Background: a glass code disc turns 0.1 mm above a fixed mask in an encoder, and this hub holds it on the spindle. Heights are from the disc's lower face.

Requirements:
- Spindle: 7.98 mm, ending at 9 mm, with a flat 3.5 mm from the axis over its last 5.6 mm. A shoulder 11 mm across lies 1 mm below the disc.
- Disc: 46 mm outside, 14.2 bore, 1.5 thick. Its tracks begin 15 mm from the axis, and it is centred by its lines before it is fixed.
- A beam of light comes down on the disc from 14 mm outward.
- A fixed roof lies at 10.1 mm.
- The gap is set at assembly, then locked; the disc must keep its angle to the flat.
- It must come off again for repairs.
- 2,000 a year, in a closed, dry housing.

The height has to be adjustable, so the hub slides on the spindle and an M3 set screw locks it on the flat, which also keeps the angle. The screw sits 2.8 mm from the upper end, well within the flat. The 14 mm body gives it a wall of 3 mm, just enough for a 3 mm screw.

The disc hangs under a flange 20 mm across and 2 thick, cemented to it. A flange below the disc would not fit, as there is only 1 mm to the spindle's shoulder. With a radius of 10 mm it stays out of the beam. The nose through the disc is 14 mm, so the glass can be shifted 0.1 mm each way to centre its lines.

Bore and disc face are turned in one chucking from 303 stainless, so that the disc doesn't wobble. The length of 9 mm leaves 1.1 mm under the roof.

The part in build123d (millimetres):

```python
"""Disc hub. The disc hangs under its flange. It slides on the spindle to set the gap to the mask, and comes off for repairs.

Drawn upside down: z = 0 is the hub's upper end, and the disc's lower face lies at z = 9."""

import math
from build123d import *

LEAD_IN = 0.5
SPINDLE_BEARING = (8, 19, 6)
DISC_HUB_D = 14
DISC_HUB_L = 9
DISC_FLANGE_D = 20
DISC_FLANGE_T = 2
SET_SCREW_AT = 2.8
CODE_T = 1.5


def chamfered(corners):
    """The points (diameter, z) of a turned section, with its chamfers worked out."""
    points = []
    for k, (d, z, *cut) in enumerate(corners):
        for other in (corners[k - 1], corners[(k + 1) % len(corners)]) if cut else ():
            part = cut[0] / math.hypot((other[0] - d) / 2, other[1] - z)
            points.append((d + (other[0] - d) * part, z + (other[1] - z) * part))
        points += [] if cut else [(d, z)]
    return points


def half_section(corners):
    with BuildSketch(Plane.XZ) as section:
        with BuildLine():
            Polyline(*[(d / 2, z) for d, z in chamfered(corners)], close=True)
        make_face()
    return section.sketch


def side_plane(x, z):
    """The plane from which the set screw's hole is cut; it faces outward along X."""
    return Plane((x, 0, z), x_dir=(0, 1, 0), z_dir=(1, 0, 0))


DISC_SEAT_Z = DISC_HUB_L - CODE_T
DISC_HUB = [(SPINDLE_BEARING[0], 0, 0.3), (DISC_HUB_D, 0, LEAD_IN), (DISC_HUB_D, DISC_SEAT_Z - DISC_FLANGE_T), (DISC_FLANGE_D, DISC_SEAT_Z - DISC_FLANGE_T, 0.3), (DISC_FLANGE_D, DISC_SEAT_Z),
            (DISC_HUB_D, DISC_SEAT_Z), (DISC_HUB_D, DISC_HUB_L, 0.3), (SPINDLE_BEARING[0], DISC_HUB_L, 0.3)]

with BuildPart() as hub:
    revolve(half_section(DISC_HUB), Axis.Z)
    with Locations(side_plane(DISC_HUB_D / 2, SET_SCREW_AT)):
        Hole(3 / 2, DISC_HUB_D / 2)

result = hub.part
```
